The deck closes the top of a rover's body and carries instruments and a mast. Datum: the body's centre, x across, y to the rear.

- Body: 988 × 470 outside. M5 threads in the wall edges at y ±230, x 0, ±150, ±300 and ±450; in the side plates' edges at x ±484.5, y 0, ±80 and ±160.
- An upright plate at y 289, 206 wide, steadies an axle behind the body. M4 screws at x 0 and ±93 hold it to the deck's rear edge.
- Mast feet at x ±428, y -145 and 185, each with two M6 screws 60 apart along y.
- Handles at x ±461, y ±172, M5, 88 apart along y.
- Two cable grommets for 32 mm holes, at x ±250, y 110.
- The mast's tray covers x ±395, y -168 to 208, 80 mm above the deck. It lies on two rails, 32 mm tubes at y -145 and 185, which run 42 mm above the deck and whose screws end 29 mm above it.
- Payload 100 kg, M8 at 200 spacing, shocks of 2.5 g.
- Two a year.

With two a year and a flat shape, this is laser-cut 6061 plate, with its holes and threads finished in a jig.

The threads set the thickness. At 9.5 mm an M8 screw has 1.2 diameters of thread, so instruments bolt on from above without nuts inside the closed body. Twelve such threads stand at x ±100 and ±300, y 0 and ±200. The front four are clear of the mast's tray. Over the middle four it leaves 80 mm. The rear four stand under its rear rail, which leaves 42 mm, and 29 mm under its screws. So only low instruments go on these eight, and they are bolted on before the rails and the tray. The mast feet's M6 threads go through in the same way.

Strength follows easily. A payload of 2,450 N in the middle of a strip 400 mm wide and 460 mm long gives 282 N m, or 49 MPa across two of the threaded holes.

At the rear the outline runs out to y 289 in two straight slants, rounded where they meet the flat middle, so that the deck itself holds the upright plate. Three M4 threads, 11 mm deep, are tapped into that edge. Twenty-four clearance holes round the border take the M5 screws into walls and side plates.

The model, in build123d:

```python
"""Deck. x and y count from the body's centre, z from the deck's underside."""

from build123d import *

PLATE_10 = 9.53
PLATE_19 = 19.05
PITCH = {3: 0.5, 4: 0.7, 5: 0.8, 6: 1, 8: 1.25, 10: 1.5, 12: 1.75, 16: 2}
CLEAR = {3: 3.4, 4: 4.5, 5: 5.5, 6: 6.6, 8: 9, 10: 11}
MODULE_HALF, SIDE_T = 494, PLATE_19
MODULE_Y = 235
EAVE_Y = 289
EAVE_HALF = 103
WALL_Y = MODULE_Y - PLATE_10 / 2
SIDE_X = MODULE_HALF - SIDE_T / 2
WALL_SCREWS_X = (-450, -300, -150, 0, 150, 300, 450)
SIDE_SCREWS_Y = (-160, -80, 0, 80, 160)
WAIST_SCREWS_X = (-93, 0, 93)
HANDLE_AT = (461, 172)
HANDLE_SPAN = 88
DECK_GROMMET = (250, 110)
GROMMET_HOLE = 32
PAYLOAD_X, PAYLOAD_DECK_Y, PAYLOAD_WALL_Z = (-300, -100, 100, 300), (-200, 0, 200), (-60, 60)  # M8 threads for payloads, in the deck and the front wall
MAST_Y = 20
MAST_HALF = 165
MAST_FOOT = (428, 229)
FOOT_SCREWS = 30
OVER = Rot(180, 0, 0)
SIDES = (1, -1)


def spot(origin, out, x_dir=None):
    """A place on a face; its z points out of the face."""
    return Plane(origin, x_dir=x_dir, z_dir=out).location


def spots(points, z, below=False):
    return [Pos(x, y, z) * (OVER if below else Pos()) for x, y in points]


def quad(x, y):
    return [(a * x, b * y) for a in SIDES for b in SIDES]


def bevelled(outline):
    """An outline of diameters as (radius, z) points, with its chamfers cut."""
    corners, points = [Vector(c[0] / 2, c[1]) for c in outline], []
    for k, c in enumerate(outline):
        here = corners[k]
        near = [here + (other - here).normalized() * c[2] for other in (corners[k - 1], corners[(k + 1) % len(corners)])] if len(c) > 2 else [here]
        points += [(p.X, p.Y) for p in near]
    return points


def turned(outline):
    with BuildPart() as part:
        with BuildSketch(Plane.XZ):
            Polygon(*bevelled(outline), align=None)
        revolve(axis=Axis.Z)
    return part.part


def sleeve(bore, d, z0, z1):
    return turned([(bore, z0), (d, z0), (d, z1), (bore, z1)])


def bore(d, depth):
    return sleeve(0, d, -depth, 0)


def stepped(d, depth, core, beyond):
    return turned([(0, 0), (d, 0), (d, -depth), (core, -depth), (core, -depth - beyond), (0, -depth - beyond)])


def tap_drill(d):
    return round(d - PITCH[d] + 0.01, 1)


def tapped(d, depth, run_out=2):
    """A blind thread, with the tap drill running on so many pitches beyond it."""
    return stepped(d, depth, tap_drill(d), run_out * PITCH[d])


def cut(tool, places):
    with Locations(*places):
        add(tool, mode=Mode.SUBTRACT)


def rounded(corners):
    """A polygon of (x, y) or (x, y, radius) corners."""
    with BuildSketch() as sketch:
        Polygon(*[c[:2] for c in corners], align=None)
        for c in corners:
            if len(c) > 2:
                fillet(sketch.vertices().sort_by_distance((*c[:2], 0))[0], c[2])
    face = sketch.sketch.face()
    return face if face.normal_at().Z > 0 else -face


def both_sides(half):
    """A whole outline from the corners of its +x half."""
    return half + [(-c[0], *c[1:]) for c in reversed(half)]


PLATE_SCREWS = [(x, s * WALL_Y) for s in SIDES for x in WALL_SCREWS_X] + [(s * SIDE_X, y) for s in SIDES for y in SIDE_SCREWS_Y]
FEET = [(x, MAST_Y + y) for x, y in quad(MAST_FOOT[0], MAST_HALF)]
FOOT_HOLES = [(x, y + s * FOOT_SCREWS) for x, y in FEET for s in SIDES]
HANDLE_HOLES = [(x, y + s * HANDLE_SPAN / 2) for x, y in quad(*HANDLE_AT) for s in SIDES]
GROMMETS = [(s * DECK_GROMMET[0], DECK_GROMMET[1]) for s in SIDES]
DECK_THREADS, WALL_THREADS = ([(x, y) for x in PAYLOAD_X for y in rows] for rows in (PAYLOAD_DECK_Y, PAYLOAD_WALL_Z))  # a set screw closes each that isn't used


def module_plate():
    """The outline, which reaches out at the rear to hold the upright plate, with the border's screw holes and the rear edge's threads."""
    with BuildPart() as plate:
        with BuildSketch():
            add(rounded(both_sides([(MODULE_HALF, -MODULE_Y, 3), (MODULE_HALF, MODULE_Y + 3, 3), (EAVE_HALF + 40, EAVE_Y, 400)])))
        extrude(amount=PLATE_10)
        cut(bore(CLEAR[5], PLATE_10), spots(PLATE_SCREWS, PLATE_10))
        cut(tapped(4, 11), [spot((x, EAVE_Y, PLATE_10 / 2), (0, 1, 0)) for x in WAIST_SCREWS_X])
    return plate.part


with BuildPart() as deck:
    add(module_plate())
    cut(bore(6, PLATE_10), spots(FOOT_HOLES, PLATE_10))
    cut(bore(CLEAR[5], PLATE_10), spots(HANDLE_HOLES, PLATE_10))
    cut(bore(GROMMET_HOLE, PLATE_10), spots(GROMMETS, PLATE_10))
    cut(bore(8, PLATE_10), spots(DECK_THREADS, PLATE_10))

result = deck.part
```
